At each end of a garden swing's stand, this piece carries the pivot of a tilting canopy and holds the canopy at the angle chosen. Measured from the pivot, an M8 bolt, the stand's upright 50 mm post has its axis 45 mm to the rear and its outermost side in the piece's inner plane; a 3 mm canopy plate turns 20 degrees each way against the outer face, and an M8 carriage bolt with an 8 mm square neck, 37.5 mm ahead of the pivot and 65 mm below it, runs in that plate's 9 mm slot of 75 mm radius and must not turn while a 40 mm knob is tightened on the inner side. Each piece bears half of a canopy of about 5 kg in light wind, stands outdoors in rain, and is needed 40,000 times a year.

The piece joins a post, a pivot and a clamp point that all lie against one plane, so a flat plate does the job. It is 3 mm S235, blanked in one stroke, tumbled, welded to the post and powder coated.

The pivot hole is 8.4 mm, a close fit on M8, so the canopy doesn't rattle. The clamp hole is a 9 mm square. It holds the bolt's neck, so the knob can be tightened with one hand. The square is turned to lie along the radius from the pivot, which lines the neck's flats up with the curved slot.

The outline runs 12 mm outside its corner points, which also rounds every corner. At the rear it reaches 60 mm behind the pivot, 15 mm past the post's outermost line, with a straight edge of 96 mm beside the post. The load is only some 25 N at rest, so the thickness serves stiffness and welding more than strength.

The part in CadQuery (millimetres):

```python
"""Canopy mount."""

import cadquery as cq

PLATE = 3
PLATE_R = 12
PIVOT_HOLE = 8.4
MOUNT = [(-4, 4), (-44, -66), (48, -66), (48, 30)]
KNOB_R = 75
KNOB_ANGLE = -120
KNOB_SLOT = 9


def plate(corners, thickness, holes, edge=PLATE_R):
    """A flat stamping whose edge runs outside the corners."""
    stamping = (
        cq.Workplane("XY")
        .polyline(corners)
        .close()
        .offset2D(edge)
        .extrude(thickness / 2, both=True)
    )
    for at, d in holes:
        stamping = stamping.pushPoints([at]).circle(d / 2).cutThruAll()
    return stamping


knob_slot = (
    cq.Workplane("XY")
    .box(KNOB_SLOT, KNOB_SLOT, 2 * PLATE)
    .edges("|Z")
    .fillet(0.5)
    .translate((KNOB_R, 0, 0))
    .rotate((0, 0, 0), (0, 0, 1), KNOB_ANGLE)
)

mount = plate(MOUNT, PLATE, [((0, 0), PIVOT_HOLE)]).cut(knob_slot)

result = mount
```
